At the tip of each drone arm, one piece joins the tube to the motor and draws off heat. Datum: the motor's axis, at the height of the tube's axis; x outward.

- Tube: 40 mm outside, 38.4 bore, ends at x = -39. Two 3.2 mm rivets enter from below at -54 and -62.
- Motor: 34 mm base at height 1.5, four M3 on a 25 mm circle, screwed from below. It lifts 38 N with up to 1 N m of torque.
- Speed controller: 48 x 26 x 10 mm, centred at x = -6, stuck underneath on a 1 mm pad. Its leads come from the tube, 7 to 13 below the axis. Three phase leads rise past the piece's side, from 21 off the centre line.
- Two pod screws, 2.9 mm, pass at (33.5, ±15.6). Between them the pod's baffle rises to height 6, at radius 30 to 32.
- Motor and controller give off 50 W together in a hover, and about 120 W at full throttle. The motor's fan also cools them: in a hover it draws about 2 litres of air a second past both.
- 1,200 a year.

Heat and stiffness both ask for solid metal between motor and tube, so the mount is one piece of 6061-T6, turned and milled from 40 mm bar.

The turned end is a hollow plug, 38.1 mm across and 28 long, with a shoulder at the tube's end. It has 0.15 mm round it for glue, and its long wall passes heat to the tube. A 12 mm hole in the disc behind the shoulder lets the leads out. The leads pass within 1 mm of its edges, and on sharp ones the motor's shaking could chafe the insulation through and short the supply. So both edges are rounded to 0.5 mm, and the leads' designer is asked for a sleeve with a 1 mm wall, shrunk onto the bundle from x = -49 to -34 so that it can't slide. The bundle, 7 mm across, grows to 9 there, and still passes the hole.

The rest is a 3 mm shelf, motor on top and controller below. Alone it would see 38 x 37.5 / 60 mm³ = 24 MPa at its root, so strength is no trouble. Two ribs under its edges, 33 mm apart, stiffen it as far as x = -7 and leave the controller room.

Outboard the shelf forks round a 22 mm gap, which lets the pod's baffle through, and the prongs take the pod's screws. There is a 14 mm hole under the motor's shaft, and countersinks keep the motor's screws flush under the pad.

The part in build123d (millimetres):

```python
"""Motor mount. Turned and milled from a bar of the tube's diameter. It leads the heat of motor and controller into the tube, in the propeller's wash."""

import math
from build123d import *

M3_CLEAR = 3.4
TUBE_PLAY = 0.3  # on the diameter, round what is bonded in a tube's raw bore; a jig holds it in line, on its shoulder, while it cures
RIVET_HOLE = 3.3
TAIL_WALL = 0.8
ARM_R = 20
ARM_WALL = 0.8
TAIL_D = 2 * (ARM_R - ARM_WALL) - TUBE_PLAY
POST_R = 37
POST_ANGLES = (25, -25, 131, -131)
MOUNT_SHOULDER, MOUNT_DISC, MOUNT_PLUG_L, MOUNT_RIVETS = -39, 1.5, 28, (-54, -62)
SHELF_T, SHELF_END, SHELF_BLEND, SHELF_HOLE = 3, 38, 2, 14
SHELF_RIB_Y, SHELF_RIB_END, SHELF_RIB_BLEND = 16.5, -7, 6.5  # two ribs under the shelf, beside the speed controller
FORK_START, FORK_W, FORK_BLEND = 15, 22, 5
LEAD_HOLE_D, LEAD_HOLE_Z, LEAD_HOLE_BLEND = 12, -11, 0.5  # both edges are rounded, to spare the leads; these need a sleeve here too
MOTOR_BOLT_CIRCLE = 25
SUNK_HEAD_D = 6.72  # ISO 10642 M3
DOWN = (Align.CENTER, Align.CENTER, Align.MAX)


def polar(r, count, start=0):
    return [(r * math.cos(a), r * math.sin(a)) for a in (math.radians(start + 360 * k / count) for k in range(count))]


POSTS = [polar(POST_R, 1, angle)[0] for angle in POST_ANGLES]
MOTOR_BOLTS = polar(MOTOR_BOLT_CIRCLE / 2, 4, 45)
MOUNT_END = MOUNT_SHOULDER - MOUNT_PLUG_L
MOUNT_PLUG = [(TAIL_D / 2 - 0.4, MOUNT_END), (TAIL_D / 2, MOUNT_END + 1), (TAIL_D / 2, MOUNT_SHOULDER), (ARM_R, MOUNT_SHOULDER)]
MOUNT_BORE_R = TAIL_D / 2 - TAIL_WALL


def fork_gap(play=0):
    """Between the prongs of the mount's shelf."""
    with BuildSketch() as gap:
        with Locations((FORK_START + play, 0)):
            RectangleRounded(SHELF_END, FORK_W - 2 * play, FORK_BLEND, align=(Align.MIN, Align.CENTER))
    return gap.sketch


def shelf_pocket():
    """Between the ribs under the shelf."""
    with BuildSketch() as pocket:
        with Locations((MOUNT_SHOULDER + MOUNT_DISC, 0)):
            RectangleRounded(SHELF_END + SHELF_RIB_BLEND, 2 * SHELF_RIB_Y, SHELF_RIB_BLEND, align=(Align.MIN, Align.CENTER))
    return pocket.sketch


section = [*MOUNT_PLUG, (ARM_R, SHELF_END), (0, SHELF_END), (0, MOUNT_SHOULDER), (MOUNT_BORE_R, MOUNT_SHOULDER), (MOUNT_BORE_R, MOUNT_END)]
with BuildPart() as pocket:
    extrude(Pos(0, 0, -SHELF_T / 2) * shelf_pocket(), ARM_R, dir=(0, 0, -1))
    fillet(pocket.edges().group_by(Axis.Z)[-1], SHELF_BLEND)
with BuildPart() as mount:
    revolve(Face(Wire.make_polygon([(x, r) for r, x in section])), Axis.X)
    with BuildSketch(Plane.XZ):
        with Locations((MOUNT_SHOULDER + MOUNT_DISC, SHELF_T / 2)):
            RectangleRounded(3 * SHELF_END, 2 * ARM_R, SHELF_BLEND, align=(Align.MIN, Align.MIN))
        with Locations((SHELF_RIB_END, -SHELF_T / 2)):
            Rectangle(3 * SHELF_END, 2 * ARM_R, align=(Align.MIN, Align.MAX))
    extrude(amount=2 * ARM_R, both=True, mode=Mode.SUBTRACT)
    add(pocket.part, mode=Mode.SUBTRACT)
    extrude(fork_gap(), SHELF_T, both=True, mode=Mode.SUBTRACT)
    Hole(SHELF_HOLE / 2)
    with Locations(*POSTS[:2]):
        Hole(M3_CLEAR / 2)
    with Locations(Plane.XY.offset(-SHELF_T / 2).reverse()), Locations(*MOTOR_BOLTS):
        CounterSinkHole(M3_CLEAR / 2, SUNK_HEAD_D / 2, counter_sink_angle=90)
    with Locations((MOUNT_SHOULDER, 0, LEAD_HOLE_Z)):
        Cylinder(LEAD_HOLE_D / 2, 3 * MOUNT_DISC, rotation=(0, 90, 0), mode=Mode.SUBTRACT)
    fillet([e for e in mount.edges().filter_by(GeomType.CIRCLE) if abs(e.radius - LEAD_HOLE_D / 2) < 0.01], LEAD_HOLE_BLEND)
    with Locations(*[(x, 0, 0) for x in MOUNT_RIVETS]):
        Cylinder(RIVET_HOLE / 2, 2 * ARM_R, align=DOWN, mode=Mode.SUBTRACT)

result = mount.part
```
